Inside the clear dome of a toy astronaut sits a helmeted pilot's head, which should glow and also light the dome when a 3 mm lamp below it comes on. It stands upright on a floor that leans forward by 36°; from the floor's middle, the lamp reaches 3 mm up square to the floor, an oval spigot 11.4 mm wide, 14.1 mm long and 1 mm high is centred 0.4 mm to the rear, beads stand on the floor at both sides from 8.9 mm outward, and the dome's inside is a ball of 12.1 mm radius centred 2.3 mm up. A rim round the dome hides its lowest 2.4 mm. The head carries no load but its own in a drop, and 200,000 are made a year.

Light has to pass through the head, so it is moulded in ABS without pigment and made hollow. The hollow is a plumb bore of 11.6 mm with a round top. At eye level it leaves 1.5 to 2 mm of wall in front, which glows and doesn't sink as a solid head would.

An opening 4.7 mm wide in the nape lets part of the light straight out, to reach the dome. It strikes only the lowest 2.5 mm of the dome, and the rim hides 2.4 mm of that; higher up, the dome gets just the head's glow and scattered light. So the opening as drawn fails to light the dome in sight, and its top must rise from z 116.5 to 118. Its outer edge then lies 4 mm above the floor instead of 2.2 mm, and straight light reaches about 4.5 mm up the dome, 2 mm of it above the rim.

The base is cut at 36° to lie on the leaning floor. There the plumb bore becomes an oval that fits over the spigot with 0.1 mm at the rear, 0.14 mm at the sides and, through its draft, 0.2 mm in front. The face can still turn aside by about 6°, so it is set straight before the cement that holds it grips.

Visor, cheeks, ear plates, crest and brow slot are shaped to be drawn to front and back. The two mould halves form face and back, and one slide from below forms base, bore and nape opening.

CAD program (CadQuery, mm):

```python
"""Pilot head. z is up and the face looks toward -y. The middle of the leaning floor is at (0, -3.6, 108.7)."""

import cadquery as cq
from math import cos, dist, hypot, pi, radians, sin, sqrt, tan

DRAFT = 1.2  # degrees
SLOPE = tan(radians(DRAFT))
DECK_Y, DECK_Z, DECK_LEAN = -2.9, 107.7, 36
DECK = cq.Plane(origin=(0, DECK_Y, DECK_Z), xDir=(1, 0, 0), normal=(0, -sin(radians(DECK_LEAN)), cos(radians(DECK_LEAN))))
LEDGE_Z = 100.5  # the bore is drawn down to this height, below the base
COLLAR_FLOOR = 1.2
HEAD_Y = -3.5
NECK_D = 11.6
NECK_Y = -3.3
NECK_TOP = 119
NAPE_W, NAPE_Z = 5, 116.5  # an opening through which the lamp lights the dome
# z, half width, depth in front, depth behind, roundness
HEAD = ((102.6, 2.2, 6.8, 3, 2.2), (103.8, 3.7, 7.7, 4, 2.2), (106, 5.9, 8, 5.5, 2.1), (108.5, 7.2, 7.9, 6.8, 2.1), (112, 7.6, 7.6, 7.5, 2.2),
        (115.3, 7.1, 7, 7, 2.2), (117.5, 5.9, 5.8, 5.8, 2.2), (119.4, 3.9, 3.8, 3.8, 2.3), (120.2, 1.8, 1.7, 1.7, 2.3))
CREST = ((-2.9, 113.6), (2.9, 113.6), (3.9, 122), (-3.9, 122))
VISOR = ((1.5, 108), (2, 104.9), (3.1, 105.2), (4.1, 109.2), (6.2, 110.8), (6.6, 113), (2.5, 112.6))
VISOR_PLAN = ((2, 7.2), (4.3, 5.7), (7, 3.4))  # x and depth of its facets
CHIN = ((1, 107.8, 8.5), (1.3, 104.2, 8.3), (1.4, 108, 7.4), (2, 103.8, 7))
# corners of each facet: 0 to 7 are those of the whole chin, 8 to 15 their feet
CHIN_FACETS = ((0, 7, 6, 1), (0, 2, 5, 7), (2, 10, 13, 5), (1, 6, 4, 3), (3, 4, 12, 11), (10, 11, 12, 13),
               (0, 1, 3), (0, 3, 2), (2, 3, 11), (2, 11, 10), (7, 6, 4), (7, 4, 5), (5, 4, 12), (5, 12, 13))
EAR_PLATE = ((-3.1, 104), (-3.1, 114.4), (-2.2, 115.6), (0, 115.8), (2.6, 115.6), (3.7, 114.2), (3.7, 104))  # seen from the side: y from the head's seam, z
CHEEK = ((2.9, 105.3), (3.8, 109.3), (6.2, 111), (6.2, 109.7), (4.9, 108.5), (4, 105.6))
BROW_SLOT_Z, BROW_SLOT_W, BROW_SLOT_H = 114.7, 4.4, 0.8


def count_to(values, limit):
    """How many of the rising values are no more than the limit."""
    return sum(value <= limit for value in values)


def running(steps):
    """The running total of the steps, from 0."""
    totals = [0]
    for step in steps:
        totals.append(totals[-1] + step)
    return totals


def row_at(rows, v):
    """The row at v, on curves that pass through the given rows and never overshoot them."""
    k = min(max(count_to([row[0] for row in rows], v) - 1, 0), len(rows) - 2)
    step = rows[k + 1][0] - rows[k][0]
    t = (v - rows[k][0]) / step

    def slope(j, i):
        a, b = ((rows[m + 1][i] - rows[m][i]) / (rows[m + 1][0] - rows[m][0]) for m in (max(j - 1, 0), min(j, len(rows) - 2)))
        return 2 * a * b / (a + b) if a * b > 0 else 0

    return [(1 + 2 * t) * (1 - t) ** 2 * rows[k][i] + t * t * (3 - 2 * t) * rows[k + 1][i] + step * t * (1 - t) * ((1 - t) * slope(k, i) - t * slope(k + 1, i)) for i in range(len(rows[0]))]


def stations(grow):
    """Rows (z, half, front, n) of the head at even steps along the surface, moved out by grow, each with the draft that its rim needs."""
    first, last = HEAD[0][0], HEAD[-1][0]
    start, end = first - grow / 3, last + grow / 3
    fine = []
    for k in range(121):
        z = start + (end - start) * k / 120
        near = [row_at(HEAD, min(max(z + grow * j / 8, first), last)) for j in range(-8, 9)]
        lifts = [grow * sqrt(max(1 - ((row[0] - z) / grow) ** 2, 0)) if grow else 0 for row in near]
        half, front = (max(row[i] + lift for row, lift in zip(near, lifts)) for i in (1, 2))
        if 2 * half > 1.2 and front > 0.5:
            fine.append((z, half, front, near[8][4]))
    run = running(hypot(b[0] - a[0], b[1] - a[1]) for a, b in zip(fine, fine[1:]))
    count = min(max(round(run[-1] / 1.3), 6), 22)
    out = []
    for k in range(count + 1):
        j = min(count_to(run, run[-1] * k / count), len(run) - 1)
        t = (run[-1] * k / count - run[j - 1]) / (run[j] - run[j - 1])
        steep = min((run[j] - run[j - 1]) / (fine[j][0] - fine[j - 1][0]), 2)
        out.append((*(a + (b - a) * t for a, b in zip(fine[j - 1], fine[j])), SLOPE * steep))
    return out


def arch(way, z, half, depth, n, slope):
    """A full, drafted arch across the head at z, toward the front (-1) or the rear (1)."""
    lean = min(slope * depth, 0.4 * half)
    fine = []
    for k in range(201):
        t = pi * k / 200
        rise = sin(t) ** (2 / n) if 0 < k < 200 else 0
        fine.append(((half - lean * rise) * abs(cos(t)) ** (2 / n) * (-1 if k < 100 else 1), depth * rise))
    run = running(dist(a, b) for a, b in zip(fine, fine[1:]))
    spots = [fine[0]]
    for k in range(1, 14):
        s = run[-1] * k / 14
        i = count_to(run, s) - 1
        t = (s - run[i]) / (run[i + 1] - run[i])
        spots.append(tuple(a + (b - a) * t for a, b in zip(fine[i], fine[i + 1])))
    spots.append(fine[-1])
    points = [cq.Vector(x, HEAD_Y + way * y, z) for x, y in spots]
    tangents = [cq.Vector(lean, way * rise, 0).normalized() * (run[-1] / 14) for rise in (depth, -depth)]
    return cq.Edge.makeSpline(points, tangents=tangents, parameters=list(range(15)), scale=False)


def inset(outline, by):
    """The outline with each edge moved inward."""
    turn = 1 if sum(a[0] * b[1] - a[1] * b[0] for a, b in zip(outline, (*outline[1:], outline[0]))) > 0 else -1
    out = []
    for k, (u, v) in enumerate(outline):
        (a, b), (c, d) = (((p[1] - q[1]) / hypot(p[0] - q[0], p[1] - q[1]), (q[0] - p[0]) / hypot(p[0] - q[0], p[1] - q[1]))
                          for p, q in ((outline[k - 1], outline[k]), (outline[k], outline[(k + 1) % len(outline)])))
        reach = turn * by / (1 + a * c + b * d)
        out.append((u + (a + c) * reach, v + (b + d) * reach))
    return out


def polyhedron(facets):
    """A solid bounded by flat facets, each given by its corners."""
    faces = [cq.Face.makeFromWires(cq.Wire.makePolygon(corners, close=True)) for corners in facets]
    return cq.Workplane(obj=cq.Solid.makeSolid(cq.Shell.makeShell(faces)))


def block(plane, outline, low, high):
    """A drafted extrusion of the outline, which lies at low."""
    a, b = ([plane.toWorldCoords((u, v, w)) for u, v in inset(outline, by)] for w, by in ((low, 0), (high, SLOPE * abs(high - low))))
    walls = [(a[k - 1], a[k], b[k], b[k - 1]) for k in range(len(outline))]
    return polyhedron([a, *walls, b])


def gem(plane, corners, root, facets):
    """A faceted plate through corners (u, v, depth), carried down to the depth root with draft."""
    u, v = (sum(c[i] for c in corners) / len(corners) for i in (0, 1))
    feet = [(a + (a - u) * 0.015 * (w - root), b + (b - v) * 0.015 * (w - root), root) for a, b, w in corners]
    points = [plane.toWorldCoords(point) for point in (*corners, *feet)]
    return polyhedron([[points[i] for i in facet] for facet in facets])


def flipped(points):
    return tuple((-p[0], *p[1:]) for p in points)


def whole(points):
    """A symmetric outline from its left half."""
    return (*points, *flipped(points)[::-1])


def box_outline(u0, u1, v0, v1):
    return (u0, v0), (u1, v0), (u1, v1), (u0, v1)


def helmet(grow=0.0):
    rings = []
    for z, half, front, n, slope in stations(grow):
        behind = row_at(HEAD, min(max(z, HEAD[0][0]), HEAD[-1][0]))[3] + grow
        rings.append(cq.Wire.assembleEdges([arch(-1, z, half, front, n, slope), arch(1, z, half, behind, n, slope)]))
    return cq.Workplane(obj=cq.Solid.makeLoft(rings))


def head_hollow():
    r, equator = NECK_D / 2, NECK_TOP - NECK_D / 2
    return (
        cq.Workplane("YZ", origin=(0, NECK_Y, 0))
        .moveTo(0, LEDGE_Z)
        .lineTo(r + 0.01 * (equator - LEDGE_Z), LEDGE_Z)
        .lineTo(r, equator)
        .threePointArc((r * cos(pi / 4), equator + r * sin(pi / 4)), (0, equator + r))
        .close()
        .revolve(360, (0, 0, 0), (0, 1, 0))
    )


def nape_opening():
    return block(cq.Plane.XY(), box_outline(-NAPE_W / 2, NAPE_W / 2, NECK_Y, NECK_Y + NECK_D), DECK_Z, NAPE_Z)


face = cq.Plane.XZ(origin=(0, HEAD_Y, 0))
plan = cq.Workplane("XY", origin=(0, HEAD_Y, 100)).polyline([(x, -depth) for x, depth in whole(VISOR_PLAN)]).close().extrude(20)

head = helmet()
head = head.union(helmet(0.45).intersect(block(face, CREST, 0, 12).union(block(face, CREST, 0, -12))))
for x in (-9, 1):
    ear = cq.Workplane("YZ", origin=(x, HEAD_Y, 0)).polyline(EAR_PLATE).close().extrude(8)
    head = head.union(helmet(0.3).intersect(ear))
for outline in (CHEEK, flipped(CHEEK)):
    head = head.union(helmet(0.4).intersect(block(face, outline, 0, 12)))
head = head.cut(block(face, whole(VISOR), 10, VISOR_PLAN[-1][1] + 0.1).cut(plan))
head = head.union(gem(face, whole(CHIN), 4, CHIN_FACETS))
head = head.cut(block(face, box_outline(-BROW_SLOT_W / 2, BROW_SLOT_W / 2, BROW_SLOT_Z - BROW_SLOT_H / 2, BROW_SLOT_Z + BROW_SLOT_H / 2), 9, 7))
head = head.cut(cq.Workplane(DECK).workplane(offset=COLLAR_FLOOR).rect(60, 60).extrude(-40))
head = head.cut(head_hollow())
head = head.cut(nape_opening())

result = head
```
